Design the lid for the back of a robot's elbow housing. It comes off whenever the motor behind it is serviced. The housing's rim is flat, 140 mm wide and 192 high with 20 mm corners, round an opening of 114 × 164. From the rim's centre there are M4 threads at (±63.5, ±40) and (0, ±89). The motor's round tail, 54 mm across, stands 8 mm out of the opening, centred 22 to one side and 46 up. Its leads need about 15 mm more to bend behind it. The elbow swings past people's tools and fittings, so there should be no sharp corners. Expect knocks, wire oil and steel dust; the joint to the rim has to seal. Yearly need: 300.

The motor's tail and its leads need 23 mm of depth, so a flat plate won't do. A rounded hood is sand cast in A356, which takes knocks and needs only a simple pattern at 300 a year. A deep-drawn lid would need press tools.

The hood rises 29 mm from the rim with a 4 mm roof, which leaves 25 inside. The room is about 103 × 157 at the rim, and the tail, which reaches 49 to the side and 73 up, fits in it. The hood's top edges are rounded to 14 mm. Sides drawn in by 3° let the pattern out of the sand.

Round it runs a 6 mm flange that follows the housing's outline. Its underside is milled flat, so liquid gasket seals it. Six 4.5 mm holes match the threads, and 8 mm spot faces give the screw heads a level seat on the cast skin.

The model, in build123d:

```python
"""Rear cover."""

import math
from functools import cache
from typing import NamedTuple
from build123d import *

DRAFT = 1.5
LEAD_IN = 0.6  # chamfer on seats and spigots
PITCH = {3: 0.5, 4: 0.7, 5: 0.8, 6: 1, 8: 1.25, 10: 1.5, 12: 1, 16: 2, 36: 1.5}  # M12 and M36 are fine threads, for fittings
CLEAR = {3: 3.4, 4: 4.5, 5: 5.5, 6: 6.6, 8: 9, 10: 11, 16: 18}
CASE_LOW = 44
CASE_TOP = 236
CASE_Y = 70
CASE_R = 20
CASE_H = CASE_TOP - CASE_LOW
COVER_FLANGE, COVER_H, COVER_DOME, COVER_WALL = 6, 29, (110, 164), 4
COVER_SPOTS = [(y, z) for y in (-63.5, 63.5) for z in (-40, 40)] + [(0, -89), (0, 89)]


class Holes(NamedTuple):
    """Holes that enter a face, whose normal points out of the metal.
    kind: "through", "tap" (blind), "tap through", "ream" (blind), "ream through", "sink" (flat floor) or "seat" (a fit, with a lead-in)."""
    face: Plane
    spots: list
    d: float
    depth: float
    kind: str = "through"


X, Y, Z = Vector(1, 0, 0), Vector(0, 1, 0), Vector(0, 0, 1)


def face(normal, *origin):
    return Plane(origin, x_dir=Y if normal.X else X, z_dir=normal)


def corners(w, h, x=0.0, y=0.0):
    return [(x + i * w / 2, y + j * h / 2) for i, j in ((1, 1), (-1, 1), (-1, -1), (1, -1))]


def broken(outline):
    """The outline with a chamfer at each corner that carries a third number."""
    points = []
    for before, (r, z, *size), after in zip(outline[-1:] + outline[:-1], outline, outline[1:] + outline[:1]):
        for other in (before, after) if size else ():
            share = size[0] / math.dist((r, z), other[:2])
            points.append((r + (other[0] - r) * share, z + (other[1] - z) * share))
        points += [] if size else [(r, z)]
    return points


def outline_of(points, radii=None, plane=Plane.XY):
    """A closed outline; radii: one for each corner, or one for all."""
    radii = radii if isinstance(radii, (list, tuple)) else [radii] * len(points)
    with BuildSketch() as sketch:
        with BuildLine():
            Polyline(*points, close=True)
        make_face()
        for point, radius in zip(points, radii):
            if radius:
                fillet(sketch.vertices().sort_by_distance((*point, 0))[0], radius)
    flat = sketch.sketch.face()
    return plane * (flat if flat.normal_at().Z > 0 else -flat)


def section(points, radii=None, plane=Plane.XY):
    """An outline of (radius, height), standing on the plane and ready to revolve about its normal."""
    return outline_of(broken(points), radii, Plane(plane.origin, x_dir=plane.x_dir, z_dir=-plane.y_dir))


def spun(points, radii=None, plane=Plane.XY):
    with BuildPart() as body:
        revolve(section(points, radii, plane), Axis(plane.origin, plane.z_dir))
    return body.part


def pilot_depth(holes):
    """How deep the drill's full diameter goes."""
    return holes.depth + {"tap": 2.5 * PITCH.get(holes.d, 0), "ream": 1}.get(holes.kind, 0)


def drill(*sets):
    """Takes these holes out of the piece that is being built."""
    for holes in sets:
        r, depth = holes.d / 2, holes.depth
        wall = [(r + LEAD_IN, 0), (r, -LEAD_IN)] if holes.kind == "seat" else [(r, 0)]
        floor = [(0, -depth)]
        if holes.kind in ("tap", "ream"):
            core = r - (PITCH[holes.d] / 2 if holes.kind == "tap" else 0.1)
            floor = [(core, -depth), (core, -pilot_depth(holes)), (0, -pilot_depth(holes) - core * math.tan(math.radians(20)))]
        cutter = spun([(0, 0), *wall, (r, -depth), *floor])
        add([holes.face.location * Pos(*spot) * cutter for spot in holes.spots], mode=Mode.SUBTRACT)


def skim(plane, width=900, height=900, rise=20):
    """Faces the piece that is being built down to the plane, within a rectangle."""
    add(plane.location * Solid.make_box(width, height, rise, Plane((-width / 2, -height / 2, 0))), mode=Mode.SUBTRACT)


def edges_at(shape, axis, value):
    """The edges that lie wholly at that x (0), y (1) or z (2)."""
    return [e for e in shape.edges() if all(abs(tuple(e @ t)[axis] - value) < 0.01 for t in (0, 0.3, 0.7, 1))]


REAR_HOLES = dict(heads=Holes(face(Z, 0, 0, COVER_FLANGE + 1), COVER_SPOTS, 8, 2, "sink"), screws=Holes(face(-Z, 0, 0, 0), COVER_SPOTS, CLEAR[4], COVER_FLANGE))


@cache
def rear_cover_body():
    """The rear cover's outside as cast: a flange and a rounded hood."""
    with BuildPart() as cover:
        extrude(outline_of(corners(2 * CASE_Y, CASE_H + 2), CASE_R + 1, Plane.XY.offset(-2)), COVER_FLANGE + 2, taper=2 * DRAFT)
        fillet(edges_at(cover, 2, COVER_FLANGE), 1.5)
        extrude(outline_of(corners(*COVER_DOME), 20, Plane.XY.offset(COVER_FLANGE)), COVER_H - COVER_FLANGE, taper=2 * DRAFT)
        fillet(edges_at(cover, 2, COVER_H), 14)
        fillet([e for e in edges_at(cover, 2, COVER_FLANGE) if abs(e.center().X) < COVER_DOME[0] / 2 + 1 and abs(e.center().Y) < COVER_DOME[1] / 2 + 1], 3)
    return cover.part


def rear_cover_room():
    with BuildPart() as room:
        extrude(outline_of(corners(*(v - 2 * COVER_WALL + 1 for v in COVER_DOME)), 20.5 - COVER_WALL, Plane.XY.offset(-3)), COVER_H - COVER_WALL + 3, taper=2 * DRAFT)
        fillet(edges_at(room, 2, COVER_H - COVER_WALL), 14 - COVER_WALL)
    return room.part


with BuildPart() as cover:
    add(rear_cover_body())
    add(rear_cover_room(), mode=Mode.SUBTRACT)
    skim(face(-Z, 0, 0, 0))
    drill(*REAR_HOLES.values())

result = cover.part
```
